A sampler's lift needs a signal only near the top of its stroke, although its shaft makes 2.84 turns over the whole 115 mm. The part spins on a fixed 3.96 mm pin that stands 16 mm out of a mount, up to the pin's head; a brass pinion (24 teeth, module 0.5) turns 26 mm from that pin, with its teeth 11.0 to 16.1 mm in front of the mount. A slotted optical switch on the mount, 6.3 mm wide, reaches out 10.8 mm, and its 3.1 mm slot is open from 3 mm outward and centred 16.85 mm from the pin, while its foot and a screw head come within 4.6 mm of the pin's axis; it should stay dark for roughly the last 7 mm of lift. Loads are negligible, no oil is wanted, and 200 are made a year.

At 26 mm centres the wheel gets 2 × 26 / 0.5 − 24 = 80 teeth. The stroke then turns it 2.84 × 24 / 80 × 360 = 307°, less than a full turn, so the signal comes only once.

One millimetre of lift is 2.66°. With the middle of a 36° vane in the switch at the top, the last 18° darken it, or 6.8 mm. At the bottom the vane's edge is still 35° away.

Acetal runs dry on both pin and brass. It must be black, coloured with carbon black, for white acetal as thin as the vane lets some of the switch's infrared light through. The toothed rim is 4.5 mm wide and sits 0.5 mm in front of the switch. From it the vane, 1.5 mm thick on a 17 mm radius, reaches 5 mm into the slot. An 8 mm hub, which passes the switch's foot with 0.6 mm to spare, makes the bore 15.8 mm long, which steadies the wheel and leaves 0.2 mm of end play. Hub and vane are milled out of a turned boss, and the teeth are hobbed with the vane as their datum.

The part in CadQuery (millimetres):

```python
"""Home wheel, about z. z = 0 is the rim's front face, at the head of the pin (a shoulder screw); z rises towards the mount."""

import math
import cadquery as cq

LEAD_IN, EDGE = 0.3, 0.5  # chamfers at the mouths of fits and on turned ends

MODULE = 0.5
PRESSURE_ANGLE = 20
BACKLASH = 0.04
WHEEL_TEETH = 80
VANE_R = 17
VANE_T = 1.5
VANE_TOP = 10
VANE_ANGLE = 36
WHEEL_FACE, WHEEL_L, WHEEL_HUB_D = 4.5, 15.8, 8
SHOULDER_D = 4


def sector(inner, outer, angle):
    """A piece of a ring, about +x."""
    c, s = math.cos(math.radians(angle / 2)), math.sin(math.radians(angle / 2))
    return (
        cq.Workplane("XY")
        .moveTo(outer * c, -outer * s)
        .threePointArc((outer, 0), (outer * c, outer * s))
        .lineTo(inner * c, inner * s)
        .threePointArc((inner, 0), (inner * c, -inner * s))
        .close()
    )


def tip_d(teeth):
    return MODULE * (teeth + 2)


def gear_gaps(teeth, height):
    """Involute gaps with round roots, 2.25 modules deep; the first lies on +x."""
    r, pressure = MODULE * teeth / 2, math.radians(PRESSURE_ANGLE)
    base, root, foot, mouth = r * math.cos(pressure), r - 1.25 * MODULE, r - MODULE, r + 1.2 * MODULE

    def flank(radius, side):
        roll = math.acos(min(1, base / radius))
        half = (math.pi * MODULE / 2 + BACKLASH) / (2 * r) + math.tan(roll) - roll - math.tan(pressure) + pressure
        return radius * math.cos(half), side * radius * math.sin(half)

    gap = (
        cq.Workplane("XY")
        .moveTo(*flank(foot, -1))
        .threePointArc((root, 0), flank(foot, 1))
        .threePointArc(flank(r, 1), flank(mouth, 1))
        .lineTo(*flank(mouth, -1))
        .threePointArc(flank(r, -1), flank(foot, -1))
        .close()
        .extrude(height)
        .val()
    )
    return cq.Workplane("XY").polarArray(0, 0, 360, teeth).eachpoint(lambda loc: gap.moved(loc))


# round hub and vane
hub = cq.Workplane("XY").circle(WHEEL_HUB_D / 2).extrude(WHEEL_L).faces(">Z").edges().chamfer(EDGE)
vane = (
    sector(VANE_R - VANE_T / 2, VANE_R + VANE_T / 2, VANE_ANGLE)
    .extrude(VANE_TOP - WHEEL_FACE)
    .translate((0, 0, WHEEL_FACE))
)

wheel = cq.Workplane("XY").circle(tip_d(WHEEL_TEETH) / 2).extrude(WHEEL_FACE).union(hub).union(vane)

# bore for the shoulder screw, with a lead-in at both mouths
wheel = (
    wheel.faces(">Z").workplane(origin=(0, 0, WHEEL_L)).hole(SHOULDER_D + 0.03)
    .faces("<Z or >Z").edges(cq.selectors.RadiusNthSelector(0)).chamfer(LEAD_IN)
)

result = wheel.cut(gear_gaps(WHEEL_TEETH, WHEEL_FACE))
```
